Rain and spray spill from the gutter round a boat's deck covers at six corners, and should run down the sloping deck in a narrow stream instead of spreading over the gelcoat. Needed are 1,200 small guides a year, each bonded to a nearly flat, gelcoated facet that slopes at 25 to 50 degrees, with its inlet uphill; the deck may not be drilled, ropes and boots will scrape over the guide, and it lies in sun and salt water.

With no holes allowed, the guide has to be a small roof over a channel, held by adhesive alone. I press it in EPDM, which stands sun and salt and gives way under a boot. Adhesives hardly grip bare EPDM, though. The foot is therefore roughened, wiped with solvent and primed, with primer and adhesive both sold for EPDM, and the gelcoat under it is cleaned of mould wax.

The foot is a wedge 70 mm long, 84 mm wide uphill and 16 mm at the tip. Less the channel and the V in its uphill end, it leaves about 2,400 mm² for the bond. The top is smaller and lies 12 mm up. All sides therefore slope inward, so the piece leaves its mould, and ropes slide over the low tip. The uphill end, though, rises at 72 degrees in the middle and at up to 85 at its corners, and a rope drawn hard down the deck can catch there and peel the guide off. A bonded sample must stand that before the series is pressed.

A V-groove 10 mm wide and 6 mm high runs along the underside from end to end. The deck itself closes it into a channel of 30 mm², with 6 mm of rubber above. Toward the tip the top slopes down to the deck, so the groove breaks out there and forms an open mouth 17 mm long. At 10 mm wide it is too narrow for a finger, but a cable tie pushed up from there clears the channel.

The uphill end also has to gather the water. If it is straight and lies square to the fall, only what meets the middle 10 mm of the 84 mm is sure to enter the groove; the rest runs round both corners and spreads. The middle of that end is therefore set back 12 mm, at foot and top alike, to make a shallow V that leads the water to the groove.

The model, in CadQuery:

```python
"""Gutter spout. Leads the water off a corner of the cover's gutter."""

import cadquery as cq


def spout_groove():
    return (
        cq.Workplane("XZ")
        .polyline([(-5, 0), (5, 0), (0, 6)])
        .close()
        .extrude(50, both=True)
    )


spout = (
    cq.Workplane("XY")
    .polyline([(-42, 26), (0, 14), (42, 26), (8, -44), (-8, -44)])  # the V uphill leads the water to the groove
    .close()
    .workplane(offset=12)
    .polyline([(-34, 22), (0, 10), (34, 22), (6, -10), (-6, -10)])
    .close()
    .loft()
    .cut(spout_groove())
)

result = spout
```
